This plate closes the top of a heavy drone's centre, 42 mm above a similar plate. All positions are from its centre.

- Arm roots on the four diagonals: M4 screws at radii 117.5, 126.5 and 210 mm, 22 mm to either side
- M3 frame posts at (±30, ±119) and (±119, ±30)
- M3 posts for the battery tray at (±46, ±116), (±130, ±116), (±57, ±57) and (±118, ±52)
- M8 studs at (0, ±136), with flanges up to 18 mm across

An octagonal power unit, 104.6 mm across flats with corners bevelled by 30 mm, must lift out through the middle. A driver must reach M3 button screws below at (±28.5, ±59.5) and (±28.5, ±90.5). In a hard landing each arm root pushes or pulls with about 8 kN in the plate's plane, through its four inner screws. The tray carries 26 kg of batteries, which then press down on its posts with about 3.3 kN. Outdoor use; 60 a year.

The largest load lies in the plane, so a flat sheet does the job. Four M4 screws share 8 kN: 2 kN each on 4 x 2.5 mm is 200 MPa of bearing pressure, which 7075-T6 takes with a wide margin at 2.5 mm. The batteries bend the sheet. Even with half of their 3.3 kN on the four posts at (±57, ±57), each bears 0.41 kN, 37 mm inside the first arm screws: 15 N m on a 54 mm width is 270 MPa, and 7075-T6 yields at about 470. Laser cutting makes the outline and all holes from one file, with no tooling for 60 plates; anodising follows.

The outline is a square with a 54 mm wide strip along each diagonal for the arm roots; their loads pass round the opening in the middle. An 80 mm radius blends strip and square where a sharp inside corner would concentrate stress.

The octagonal hatch is 108 mm across, which leaves 1.7 mm on each side of the power unit. Two 28 mm wide ears reach out to 147 mm and carry the M8 studs. The driver holes are 7 mm, enough for an M3 button head to pass as well.

The model, in CadQuery:

```python
"""Upper plate."""

import math
import cadquery as cq

ARM_ANGLES = (45, 135, 225, 315)
CLEAR = {2.5: 2.9, 3: 3.4, 4: 4.5, 5: 5.5, 6: 6.6, 8: 8.4}
ROOT_FROM = 131
BLOCK_L = 18
BLOCK_FROM = ROOT_FROM - BLOCK_L
BLOCK_SCREWS = (BLOCK_FROM + BLOCK_L / 4, ROOT_FROM - BLOCK_L / 4)
CLAMP_W = 54
CLAMP_BOLT_Y = 22
FRAME_CLAMPS = (210,)
PLATE_T, PLATE_SIDE, PLATE_TIP, PLATE_BLEND = 2.5, 126, 216, 80
EAR_W, EAR_Y = 28, 147
HATCH, HATCH_BEVEL, HATCH_R, ACCESS_D = 108, 31, 6, 7  # the bus lifts out through the hatch
POSTS = [(a * u, b * v) for u, v in ((30, 119), (119, 30)) for a in (1, -1) for b in (1, -1)]
TRAY_POSTS = [(a * x, b * 116) for x in (46, 130) for a in (1, -1) for b in (1, -1)]
REST_POSTS = [(a * x, b * y) for x, y in ((57, 57), (118, 52)) for a in (1, -1) for b in (1, -1)]
MAST_Y = 136
MAST_STUD = 8
BOARD_Y = 75
BOARD_HOLES = (57, 31)


def octagon(w, h, bevel, wall=0):
    """Corners of a bevelled rectangle, or of the outline that lies wall inside it."""
    x, y, c = w / 2 - wall, h / 2 - wall, bevel - wall * (2 - math.sqrt(2))
    return [(x, c - y), (x, y - c), (x - c, y), (c - x, y), (-x, y - c), (-x, c - y), (c - x, -y), (x - c, -y)]


def corners(w, h):
    return [(a * w / 2, b * h / 2) for a in (1, -1) for b in (1, -1)]


def turned(x, y, angle):
    c, s = math.cos(math.radians(angle)), math.sin(math.radians(angle))
    return (x * c - y * s, x * s + y * c)


CLAMP_HOLES = [turned(x, s * CLAMP_BOLT_Y, a) for a in ARM_ANGLES for x in BLOCK_SCREWS + FRAME_CLAMPS for s in (1, -1)]
STANDOFFS = [(x, s * BOARD_Y + y) for s in (1, -1) for x, y in corners(*BOARD_HOLES)]


def star():
    """The plate that both centre plates share, with the holes for root blocks, clamps and posts."""
    plate = cq.Workplane("XY").rect(2 * PLATE_SIDE, 2 * PLATE_SIDE).extrude(PLATE_T)
    arm = cq.Workplane("XY").rect(2 * PLATE_TIP, CLAMP_W).extrude(PLATE_T).edges("|Z").fillet(3)
    for angle in ARM_ANGLES[:2]:
        plate = plate.union(arm.rotate((0, 0, 0), (0, 0, 1), angle))
    return (
        plate.edges("|Z")
        .filter(lambda e: abs(max(abs(e.Center().x), abs(e.Center().y)) - PLATE_SIDE) < 1e-3)
        .fillet(PLATE_BLEND)
        .faces(">Z")
        .workplane(origin=(0, 0, 0))
        .pushPoints(CLAMP_HOLES)
        .hole(CLEAR[4])
        .pushPoints(POSTS)
        .hole(CLEAR[3])
    )


ears = cq.Workplane("XY").rect(EAR_W, 2 * EAR_Y).extrude(PLATE_T).edges("|Z").fillet(10)
hatch = (
    cq.Workplane("XY")
    .polyline(octagon(HATCH, HATCH, HATCH_BEVEL))
    .close()
    .extrude(PLATE_T)
    .edges("|Z")
    .fillet(HATCH_R)
)
plate = (
    star()
    .union(ears)
    .cut(hatch)
    .faces(">Z")
    .workplane(origin=(0, 0, 0))
    .pushPoints(TRAY_POSTS + REST_POSTS)
    .hole(CLEAR[3])
    .pushPoints([(0, -MAST_Y), (0, MAST_Y)])  # mast foot and arming button
    .hole(CLEAR[MAST_STUD])
    .pushPoints(STANDOFFS)  # a driver reaches the supply boards' screws through these
    .hole(ACCESS_D)
)

result = plate
```
